This is the middle of a small servo's case; it holds motor, potentiometer and gear pin. Zero is the middle of the servo's base, z up, x toward the lead; mm.

- Bottom cover: meets it at z = 5.2, with lips round a cross of 21.7 x 5.9 and 16.7 x 10.9, 0.5 high.
- Top case: meets it at z = 15.7, opening 20.8 x 10.0 with corner posts round the screws. Centre it closely.
- Motor: x = -6.24, from below, can 8 x 10 x 12, shoulder z = 15.2, nose 4.0 x 0.5.
- Potentiometer: axis x = 5.4, from above, body 8.7 x 8.4 x 3.5, underside z = 12.4, three legs down at x = 1.4, pitch 2.4, and a 2.8 eye under the axis. Takes a 30 N push.
- Pin: 1.2 x 14, x = -0.62, foot z = 12.4, top held elsewhere; 44 N sideways at z = 23.6.
- First gear: on the pin, 9.66 across, underside z = 16.25.
- Four 1.0 screws pass at (±10.15, ±4.75).

The body enters a 23.2 x 12.4 slot outdoors. 200,000 a year.

Three shafts start in this piece, so one moulding places them all. I take injection-moulded PA6-GF30, which fills walls of 1.0 mm and less. The outside is 22.8 x 12 mm at the lower rim, with 0.2 mm a side in the slot.

The motor's nose sits in a 4.03 mm hole in the 0.8 mm deck. Six crush ribs, each 0.03 mm tight, grip the can without glue. The potentiometer presses 0.03 mm tight into a keyed seat, whose 1.0 mm floor takes the 30 N and is open for the legs and the eye. The pin gets a 1.19 mm bore, 3.8 mm long, in a boss that ends at z = 16.2 as the first gear's thrust face, 0.05 mm below it.

A 1.0 mm spigot enters the top case. Eight small lands on it fit size for size, because they are easier to hold true than a whole rim. The spigot is cut down to 0.3 mm on both sides where the first gear passes. A rebate with 0.1 mm of play takes the cover's lips. The screw holes are cored from both ends.

The model, in build123d:

```python
"""Middle case."""

from build123d import *

CASE_L = 22.8
CASE_W = 12.0
CORNER_R = 0.8
LOWER_SEAM = 5.2
UPPER_SEAM = 15.7
DRAFT, LEAD_IN = 0.5, 0.3
WALL = 1.0
INSIDE_R = 0.25
MOTOR_HOLLOW_D = 10.25
ROOM_L, ROOM_W = CASE_L - 2 * WALL, CASE_W - 2 * WALL
LIP_T = 0.45
STEP_PLAY = 0.1
REBATE_H = 0.65
SPIGOT_H, SPIGOT_RIM, SPIGOT_GAP, LAND_W, LAND_PITCH_X, LAND_PITCH_Y = 1.0, 0.6, 6.0, 1.2, 15.6, 4.8  # spigot that locates the top case
DECK_UNDER, DECK_TOP = 15.2, 16.0
SCREW_X = 10.15
SCREW_Y = 4.75
SCREW_CLEAR_D = 1.2
POST = 1.35
POST_R = 1.1
SCREW_PLACES = [(i * SCREW_X, j * SCREW_Y) for i in (-1, 1) for j in (-1, 1)]
WHEEL_WIDTHS = [0.9, 1.2, 2.3, 3.5]
CENTRE_ALLOWANCE = 0.02
CENTRES = [distance + CENTRE_ALLOWANCE for distance in (5.6, 6.0, 6.0, 6.0)]
END_PLAY = 0.05
WHEEL_GAP = 0.4
DECK_GAP = 0.25
RUNNING_PLAY = 0.03
POCKET_PLAY = 0.1
PIN_PRESS = 0.01
POT_PRESS = 0.03
OUTPUT_X = CASE_L / 2 - 6.0
PIN_X = OUTPUT_X - CENTRES[3]
MOTOR_X = PIN_X - CENTRES[0]
WHEEL_Z = [DECK_TOP + DECK_GAP + sum(WHEEL_WIDTHS[:k]) + k * WHEEL_GAP for k in range(4)]
PIN_D = 1.2
PIN_Z = 12.4
PIN_BOSS_D = 2.8
THRUST_D = 2.4
MOTOR_D = 10.0
MOTOR_FLATS = 8.0
MOTOR_NOSE_D = 4.0
RIB_D, RIB_L, RIB_TAPER, RIB_PITCH, RIB_CRUSH = 0.8, 6.0, 1.0, 3.0, 0.03  # crush ribs that grip the can
POT_W = 8.4
POT_BACK = 4.5
POT_ROUND = 3.5
POT_SEAT_Z = 12.4
POT_SEAT_WALL = 0.8
POT_LEG_X = OUTPUT_X - 4.0
POT_LEG_PITCH = 2.4
POT_LEG_W = 1.4
POT_LEG_T = 0.25
POT_EYE_D = 2.8
POT_CLEARANCE = 0.25
UP = (Align.CENTER, Align.CENTER, Align.MIN)
DOWN = (Align.CENTER, Align.CENTER, Align.MAX)


def level(z):
    return Plane.XY.offset(z)


def edges_at(shape, z):
    return [e for e in shape.edges() if abs(e.bounding_box().min.Z - z) < 1e-4 and abs(e.bounding_box().max.Z - z) < 1e-4]


def drafted(outline, start, end, end_r=0.0):
    """The outline drawn from the height start to the height end, narrowing on the way by the mould's draft, with the far edge rounded."""
    way = 1 if end > start else -1
    with BuildPart(mode=Mode.PRIVATE) as prism:
        for face in outline.faces():
            with BuildPart() as one:
                extrude(Pos(0, 0, start) * face, amount=abs(end - start), dir=(0, 0, way))
                draft([f for f in one.faces() if abs(f.normal_at().Z) < 0.5], Plane((0, 0, start), z_dir=(0, 0, way)), DRAFT)
                if end_r:
                    fillet(edges_at(one, end), end_r)
    return prism.part


def case_outline():
    with BuildSketch(mode=Mode.PRIVATE) as outline:
        RectangleRounded(CASE_L, CASE_W, CORNER_R)
    return outline.sketch


def lip_outline(play=0.0):
    """The outside of the four lips between the corner posts at the lower seam."""
    with BuildSketch(mode=Mode.PRIVATE) as outline:
        Rectangle(2 * (SCREW_X - POST - LIP_T + play), ROOM_W + 2 * (LIP_T + play))
        Rectangle(ROOM_L + 2 * (LIP_T + play), 2 * (SCREW_Y - POST - LIP_T + play))
    return outline.sketch


def room_outline(inset=0.0):
    """The inside of the case between its walls and its four corner posts."""
    with BuildSketch(mode=Mode.PRIVATE) as outline:
        Rectangle(ROOM_L - 2 * inset, ROOM_W - 2 * inset)
        with GridLocations(2 * (SCREW_X + POST), 2 * (SCREW_Y + POST), 2, 2):
            RectangleRounded(4 * POST + 2 * inset, 4 * POST + 2 * inset, POST_R + inset, mode=Mode.SUBTRACT)
    return outline.sketch


def motor_room_outline():
    with BuildSketch(mode=Mode.PRIVATE) as outline:
        add(room_outline())
        with Locations((MOTOR_X, 0)):
            Circle(MOTOR_HOLLOW_D / 2)
        Rectangle(ROOM_L, CASE_W, mode=Mode.INTERSECT)
    return outline.sketch


def pot_outline(grow=0.0):
    """The potentiometer's body about its shaft: square at the legs and rounded toward the lead."""
    with BuildSketch(mode=Mode.PRIVATE) as outline:
        with Locations((-POT_BACK - grow, 0)):
            Rectangle(POT_BACK + POT_W / 2 + 2 * grow, POT_W + 2 * grow, align=(Align.MIN, Align.CENTER))
        fillet(outline.vertices().group_by(Axis.X)[-1], POT_ROUND + grow)
        fillet(outline.vertices().group_by(Axis.X)[0], 2 * INSIDE_R + grow)
    return outline.sketch


def motor_room(seam, floor):
    """The inside of the middle case: a pocket hollowed round the motor, and a room with a rounded floor beyond it."""
    pocket_end = MOTOR_X + MOTOR_FLATS / 2
    with BuildPart(mode=Mode.PRIVATE) as room:
        for x, keep, floor_r in ((pocket_end + WALL / 2, Keep.BOTTOM, 0), (pocket_end, Keep.TOP, INSIDE_R)):
            with BuildSketch(mode=Mode.PRIVATE) as part:
                add(motor_room_outline())
                split(bisect_by=Plane.YZ.offset(x), keep=keep)
            add(drafted(part.sketch, seam, floor, floor_r))
    return room.part


def screw_holes():
    with BuildSketch(mode=Mode.PRIVATE) as holes, Locations(*SCREW_PLACES):
        Circle(SCREW_CLEAR_D / 2)
    return holes.sketch


def locating_land():
    """A land on a face that looks along +x, from the upper seam up to a lead-in at the spigot's top."""
    with BuildPart(mode=Mode.PRIVATE) as land:
        with BuildSketch(Plane.XZ):
            Polygon((-LEAD_IN, 0), (0, 0), (0, SPIGOT_H - LEAD_IN), (-LEAD_IN, SPIGOT_H), align=None)
        extrude(amount=LAND_W / 2, both=True)
    return land.part


seat_under, first_thrust = POT_SEAT_Z - WALL, WHEEL_Z[0] - END_PLAY
with BuildPart() as case:
    add(drafted(case_outline(), LOWER_SEAM, UPPER_SEAM))
    # A spigot rises into the top case, and its eight lands locate that size for size
    with BuildSketch(level(UPPER_SEAM)):
        add(room_outline(inset=STEP_PLAY))
    extrude(amount=SPIGOT_H)
    chamfer(edges_at(case, UPPER_SEAM + SPIGOT_H), LEAD_IN / 2)
    for half_size, first, pitch in ((ROOM_L / 2, 0, LAND_PITCH_Y), (ROOM_W / 2, 90, LAND_PITCH_X)):
        with Locations(level(UPPER_SEAM)), PolarLocations(half_size, 2, first), GridLocations(0, pitch, 1, 2):
            add(locating_land())
    # The deck lies sunk inside the spigot, which has a gap on each side for the first wheel
    with BuildSketch(level(DECK_TOP)):
        add(room_outline(inset=STEP_PLAY + SPIGOT_RIM))
        split(bisect_by=Plane.YZ.offset(PIN_X), keep=Keep.BOTTOM)
        with Locations((PIN_X, 0)):
            Rectangle(SPIGOT_GAP, CASE_W)
    extrude(amount=SPIGOT_H, mode=Mode.SUBTRACT)
    # Motor pocket and the room under the potentiometer, either side of a cross wall
    add(motor_room(LOWER_SEAM, DECK_UNDER), mode=Mode.SUBTRACT)
    with BuildSketch(level(LOWER_SEAM)):
        add(lip_outline(STEP_PLAY))
    extrude(amount=REBATE_H, mode=Mode.SUBTRACT)
    with BuildSketch(mode=Mode.PRIVATE) as cross_wall:
        with Locations((MOTOR_X + (MOTOR_FLATS + WALL) / 2 + POCKET_PLAY, 0)):
            Rectangle(WALL, ROOM_W + WALL)
    add(drafted(cross_wall.sketch, DECK_UNDER, DECK_UNDER - RIB_L))
    # Six crush ribs grip the motor's can, and a hole in the deck centres its nose
    off = RIB_D / 2 - RIB_CRUSH
    with Locations((MOTOR_X, 0, DECK_UNDER - RIB_L + RIB_TAPER)):
        for places in (GridLocations(MOTOR_FLATS + 2 * off, RIB_PITCH, 2, 2), GridLocations(0, MOTOR_D + 2 * off, 1, 2)):
            with places:
                Cylinder(RIB_D / 2, RIB_L - RIB_TAPER, align=UP)
                Cone(RIB_D / 8, RIB_D / 2, RIB_TAPER, align=DOWN)
    with Locations((MOTOR_X, 0, DECK_UNDER)):
        Cylinder((MOTOR_NOSE_D + RUNNING_PLAY) / 2, DECK_TOP - DECK_UNDER, align=UP, mode=Mode.SUBTRACT)
        Cone((MOTOR_NOSE_D + LEAD_IN) / 2, MOTOR_NOSE_D / 2, LEAD_IN / 2, align=UP, mode=Mode.SUBTRACT)
    # The potentiometer is pressed from above into a seat that keys it; the seat's floor takes the push on its shaft
    with BuildSketch(mode=Mode.PRIVATE) as housing:
        Rectangle(ROOM_L + WALL, ROOM_W + WALL / 2)
        split(bisect_by=Plane.YZ.offset(OUTPUT_X - POT_BACK - POT_SEAT_WALL))
    add(drafted(housing.sketch, DECK_UNDER, seat_under))
    seat, mouth = (Pos(OUTPUT_X, 0) * pot_outline(grow) for grow in (-POT_PRESS / 2, LEAD_IN / 2))
    extrude(level(POT_SEAT_Z) * seat, amount=DECK_TOP - LEAD_IN - POT_SEAT_Z, mode=Mode.SUBTRACT)
    loft([level(DECK_TOP - LEAD_IN) * seat, level(DECK_TOP) * mouth], mode=Mode.SUBTRACT)
    extrude(level(DECK_TOP) * mouth, amount=SPIGOT_H, mode=Mode.SUBTRACT)
    # Opening for its legs and the eye under its axis
    with BuildSketch(mode=Mode.PRIVATE) as opening:
        with Locations((POT_LEG_X + POT_CLEARANCE / 2, 0)):
            RectangleRounded(POT_LEG_T + 3 * POT_CLEARANCE, 2 * (POT_LEG_PITCH + POT_CLEARANCE) + POT_LEG_W, INSIDE_R)
        with Locations((POT_LEG_X, 0)):
            Rectangle(OUTPUT_X - POT_LEG_X, POT_LEG_W + 2 * POT_CLEARANCE, align=(Align.MIN, Align.CENTER))
        with Locations((OUTPUT_X, 0)):
            Circle(POT_EYE_D / 2 + POT_CLEARANCE)
    extrude(level(seat_under) * opening.sketch, amount=WALL, mode=Mode.SUBTRACT)
    # Boss that the gear pin is pressed into, with a thrust face for the first gear
    with BuildSketch(mode=Mode.PRIVATE) as boss, Locations((PIN_X, 0)):
        Circle(PIN_BOSS_D / 2)
    add(drafted(boss.sketch, DECK_UNDER, PIN_Z - WALL))
    with Locations((PIN_X, 0, first_thrust)):
        Cylinder(THRUST_D / 2, first_thrust - DECK_TOP, align=DOWN)
        Cylinder((PIN_D - PIN_PRESS) / 2, first_thrust - PIN_Z, align=DOWN, mode=Mode.SUBTRACT)
        Cone((PIN_D - PIN_PRESS) / 2, (PIN_D + LEAD_IN) / 2, LEAD_IN, align=DOWN, mode=Mode.SUBTRACT)
    # Screw holes, cored from both ends
    for mouth in (LOWER_SEAM, UPPER_SEAM):
        add(drafted(screw_holes(), mouth, (LOWER_SEAM + UPPER_SEAM) / 2), mode=Mode.SUBTRACT)

result = case.part
```
